This bar sits inside the end wall of a pallet shuttle, holds an LED strip of 314 x 8 x 2 mm behind the light slots, and props the deck covers. Distances are from the wall's middle and, second, back from its outer face. The bar's cavity runs from 106 to 434 mm, starts at 14 mm and is open at the back, at 40 mm. It is 17 mm high under a 5 mm roof. The slots are centred 3.5 to 4.5 mm below that roof. The roof has countersunk 5.5 mm holes at 116/23, 255/23, 271/23, 290/23, 413/22 and 423/32. Two 4 mm covers meet at 252 mm; their ends there are only 16 mm wide, start behind the wall and lie 1 mm higher than the roof's underside. They must not bend down under a hand. The wall's other half is a mirror image. 600 a year.

One flat outline can do both jobs, so the bar is cut by laser from 10 mm aluminium plate, then drilled and tapped; nothing is bent. The holes stay out of the laser's outline: the 4.2 mm that an M5 tap needs is too narrow for a clean laser cut in plate this thick, and the program draws them at the thread's full 5 mm. It is 320 mm long and 20 mm wide, and lies against the cavity's roof. The LED strip is glued to its front edge, 17 mm behind the wall's face. The middle of that edge is 5 mm below the roof, within 1.5 mm of the slots' middle.

A lug from 230 to 345 mm reaches 13 mm out behind the wall, under the covers' joint. A cover end that is pressed down meets it after 1 mm.

All six M5 holes are tapped right through. The same bar, turned over, therefore fits the mirrored half of the wall, and one part serves all four places. The 10 mm thickness gives the threads twice their diameter.

The part in CadQuery (millimetres):

```python
"""Light bar, as it lies in the wall: X from the wall's middle, Y up from the floor (the roof's underside is at 160), Z outward from the wall's outer face, so that depths are negative."""

import cadquery as cq

BAR_X = (110, 430)
BAR_SECTION = (20, 10)
BAR_TOP = 160
BAR_BACK = -37
BAR_SCREWS = [(116, -23), (255, -23), (271, -23), (290, -23), (413, -22), (423, -32)]
BAR_LUG = (230, 345, -53)  # the lug lies under the narrow ends of the deck covers


def light_bar_sketch():
    """Seen from below: X along the wall, Y outward."""
    (x0, x1), (lug0, lug1, lug_back), face = BAR_X, BAR_LUG, BAR_BACK + BAR_SECTION[0]
    points = [(x0, face), (x0, BAR_BACK), (lug0, BAR_BACK), (lug0, lug_back), (lug1, lug_back), (lug1, BAR_BACK), (x1, BAR_BACK), (x1, face)]
    return cq.Workplane("XZ", origin=(0, BAR_TOP, 0)).polyline(points).close()


bar = (
    light_bar_sketch()
    .extrude(BAR_SECTION[1])
    .edges("|Y")
    .fillet(2)
    .pushPoints(BAR_SCREWS)
    .circle(5 / 2)
    .cutBlind(BAR_SECTION[1])
)

result = bar
```
